A shuttle table in a waterjet cell is locked in its cutting position by a pin that rises from the floor frame. This part sits on the table and receives the pin. Heights are from the underside of the table's drain trough.

- Trough: steel floor 3.04 mm thick with a 57 mm hole, 67 mm deep inside. It carries water and must stay tight.
- Pin: 30.0 mm diameter, its top 20 mm tapering to 20 mm. Below the taper it is full size for 6 mm only, then relieved to 28 mm, so that a tilted bush does not bind. The tip is at -27 mm when down and +23 mm when up.
- Locate the table along the track within ±0.1 mm. Across the track the rails hold it, and the pin may stand 5 mm off centre either way.
- Inductive switches with their faces at -27 mm must sense the part as it passes, at no more than 10 mm.
- Force along the track: up to 4.8 kN.
- Wet surroundings; 40 a year.

The pin must locate in one direction and float in the other, so the hole is a slot: 30.1 mm wide for 0.05 mm of play each side, and 42.1 mm long for 6 mm of float each way across the track.

The part is turned from S235, which welds to the trough and which the switches sense. The slot is then milled, 0.5 mm narrow at first. A 56 mm spigot passes through the trough's hole, and a 76 mm head, 20 mm high, seats against the underside. The head's face ends 7 mm above the lowered pin and the switches.

The slot is blind. It is 48 mm deep and leaves a 6 mm roof, so the trough stays tight. The raised tip goes in 43 mm and keeps 5 mm of room. Paint is masked off the working faces; bare S235 rusts in the wet, so the slot is greased at assembly and at each service. The soft slot will wear before a hardened one would; I accept that for a part that is welded in.

In a slot 30.2 mm wide the play would take the whole ±0.1 mm and leave nothing for milling or wear. At 4.8 kN the pin's 6 mm land presses on the slot's side with about 1400 MPa, where S235 begins to yield at about 400, so it beds in by roughly 0.01 to 0.03 mm. The slot's finished width is therefore held between 30.08 and 30.12 mm. The weld round the spigot can draw the slot in by about as much as this play, just where the land bears, so the slot is left 0.5 mm narrow and finished to that width after welding, in the setting that faces the table's carriage pads. That gives 0.04 to 0.06 mm of play each side and leaves at least 0.04 mm a side for bedding-in and wear, of which bedding-in may take 0.03 mm. The wear may fall all on one side, so each side is checked with a dial gauge: once either is worn over 0.04 mm deep at 20 mm in, where the land bears, against the same side at 30 mm in, which the land never reaches, the bush must be replaced. The model below shows the slot as finished, 30.1 mm wide.

The part in build123d (millimetres):

```python
"""Lock bush."""

import functools
import math
from collections import namedtuple
from build123d import *

STEEL = "mild steel S235"
BLACK = "#1d1d1f paint"
PITCH = {3: 0.5, 4: 0.7, 5: 0.8, 6: 1, 8: 1.25, 10: 1.5, 12: 1.75, 16: 2, 20: 2.5}
LEAD_IN = 0.5
LOCK_FLOAT = 6
LOCK_SPIGOT = 56
PIECES = {}


def register(build, **entry):
    """Lists a piece under its function's name, and builds it only once."""
    piece = functools.cache(build)
    words = build.__name__.removeprefix("make_").replace("_", " ")
    piece.title = words[0].upper() + words[1:]
    PIECES[piece.title] = entry
    return piece


def made(material, finish=None, **more):
    return lambda build: register(build, folder=build.__name__.removeprefix("make_"), material=material, finish=finish or material, **more)


X, Y, Z = Vector(1, 0, 0), Vector(0, 1, 0), Vector(0, 0, 1)


def face_at(origin, normal, across=None):
    return Plane(origin, x_dir=across or (Y if abs(normal.X) > 0.9 else X), z_dir=normal)


def turned(profile):
    """A solid of revolution about z from (radius, z) corners."""
    with BuildPart() as part:
        with BuildSketch(Plane.XZ):
            Polygon(*profile, align=None)
        revolve(axis=Axis.Z)
    return part.part


def chamfered(profile):
    """Breaks the corners that are marked with a third number by that much."""
    out = []
    for k, corner in enumerate(profile):
        here = Vector(corner[:2])
        near = [Vector(profile[(k + way) % len(profile)][:2]) for way in (-1, 1)] if len(corner) > 2 else []
        out += [tuple(here + (n - here).normalized() * corner[2])[:2] for n in near] or [corner]
    return out


Facing = namedtuple("Facing", "d at z length hole stock", defaults=((0, 0), 0, 0, 0, 9))
Bore = namedtuple("Bore", "d depth at z cored length", defaults=((0, 0), 0, 0, 0))  # with a length, a slot along x
Coned = namedtuple("Coned", "d depth points z", defaults=(0,))  # 60 degrees, its tip at the depth
Tapped = namedtuple("Tapped", "d depth points z through pitch", defaults=(0, False, None))
POINT = 0.3  # height of a 118 degree drill point, in diameters


def tap_drill(hole):
    """Diameter and depth of the hole under a thread."""
    pitch = hole.pitch or PITCH[hole.d]
    return round(hole.d - pitch + 0.01, 1), hole.depth + 2.5 * pitch


def cutter(feature):
    """What one feature removes, about its own origin."""
    r = feature.d / 2
    if isinstance(feature, Facing):
        with BuildPart() as part:
            with BuildSketch():
                SlotCenterToCenter(feature.length, feature.d) if feature.length else Circle(r)
            extrude(amount=feature.stock)
        return part.part
    depth = feature.depth
    if isinstance(feature, Bore):
        if not feature.length:
            return turned([(0, 0), (r + LEAD_IN, 0), (r, -LEAD_IN), (r, -depth), (0, -depth)])
        with BuildPart() as part:
            for width, deep, taper in ((feature.d, depth, 0), (feature.d + 2 * LEAD_IN, LEAD_IN, 45)):
                with BuildSketch(face_at((0, 0, 0), -Z)):
                    SlotCenterToCenter(feature.length, width)
                extrude(amount=deep, taper=taper)
        return part.part
    if isinstance(feature, Coned):
        return turned([(0, 0), (r, 0), (r, r * math.sqrt(3) - depth), (0, -depth)])
    if isinstance(feature, Tapped) and not feature.through:
        core, drilled = tap_drill(feature)
        return turned([(0, 0), (r, 0), (r, -depth), (core / 2, -depth), (core / 2, -drilled), (0, -drilled - POINT * core)])
    return turned([(0, 0), (r, 0), (r, -depth), (0, -depth - POINT * feature.d)])


def machine(*sides):
    """Cuts the features of each side from the part being built."""
    for plane, features in sides:
        for feature in features:
            tool = cutter(feature)
            points = [feature.at] if isinstance(feature, (Facing, Bore)) else feature.points
            add([plane.location * Pos(x, y, feature.z) * tool for x, y in points], mode=Mode.SUBTRACT)


def turned_piece(profile, *sides):
    with BuildPart() as part:
        add(turned(profile))
        machine(*sides)
    return part.part


LOCK_BUSH = chamfered([(0, 0), (38, 0, 1), (38, 20), (LOCK_SPIGOT / 2, 20), (LOCK_SPIGOT / 2, 54, 1), (0, 54)])
LOCK_SIDES = [(face_at((0, 0, 0), -Z), [Bore(30.1, 48, length=2 * LOCK_FLOAT)])]  # milled 0.5 narrow, and finished to 30.08 to 30.12 after welding


@made(STEEL, BLACK)
def make_lock_bush():  # blind, so that the trough stays tight
    """Its slot lies across the track, where the rails hold the table: the pin locates only along the track, and each table's stop is taught on it.
    z = 0 is the head's face, 20 mm below the trough's underside; x runs across the track."""
    return turned_piece(LOCK_BUSH, *LOCK_SIDES)


result = make_lock_bush()
```
